- Carries a light black streamer on each side of a small racing robot, well outside the wheels.
- Datum: the floor under the wheel axis, on the centreline.
- Deck: top face 63 mm up and 86 mm wide. This part is bedded in hot melt, which keeps it from turning, and taped across it, 35.5 mm ahead of the datum, over a length of 78 mm.
- Wheels: 58 mm in diameter, outer faces 60.3 mm from centre.
- Bumper strips sweep the zone from 53 to 57 mm up, beyond 52 mm ahead, out to 77 mm from centre. Stay clear.
- Streamers: 17 mm wide, under 1 g each, centred 113 mm from centre and about 34 mm up; each wraps round a straight length.
- Robot width: 280 mm at most.
- Rivals and walls snag the ends with about 1 N; it must spring back.
- 100 a year.

Snagging decides the material. A 1 N pull at the end acts 82 mm beyond the tape. On 1 mm wire, with a section modulus of 0.098 mm³, that is about 840 MPa. Soft steel wire would stay bent at some 0.4 N; stainless spring wire, type 301, springs back. Thicker wire would pass more of the knock to the tape.

One length is bent on the wire bender, the same on both sides, with 5 mm radii. The middle runs straight for 86 mm, so it lies flat across the whole deck and turns down at its edges.

Each arm then drops 17 mm and goes 8.5 mm forward. That takes it below the bumper strips and about 15 mm ahead of the wheel. It runs outward there and drops again to 34 mm above the floor.

The last 17.6 mm are nearly level and straight, which fits the 17 mm streamer. The ends are 242 mm apart, inside the width limit.

The part in CadQuery (millimetres):

```python
"""Yard: the wire that carries the streamers.

x runs across the robot, y to the tail, z up. The origin is the wire's axis on the centreline,
35.5 mm ahead of the brief's datum and 63.5 mm above the floor.
"""

import cadquery as cq

WIRE_D = 1
WIRE_R = 5
YARD_HALF = [(47.5, 0, 0), (49, -8.5, -17), (84, -10.5, -20), (102, -5, -29), (121, -6, -29.5)]
YARD = [(-x, y, z) for x, y, z in YARD_HALF[::-1]] + YARD_HALF
corners = YARD

centre = cq.Wire.makePolygon(corners).fillet(WIRE_R)
start = cq.Plane(origin=corners[0], normal=cq.Vector(corners[1]) - cq.Vector(corners[0]))
wire = cq.Workplane(start).circle(WIRE_D / 2).sweep(centre, transition="transformed")

result = wire
```
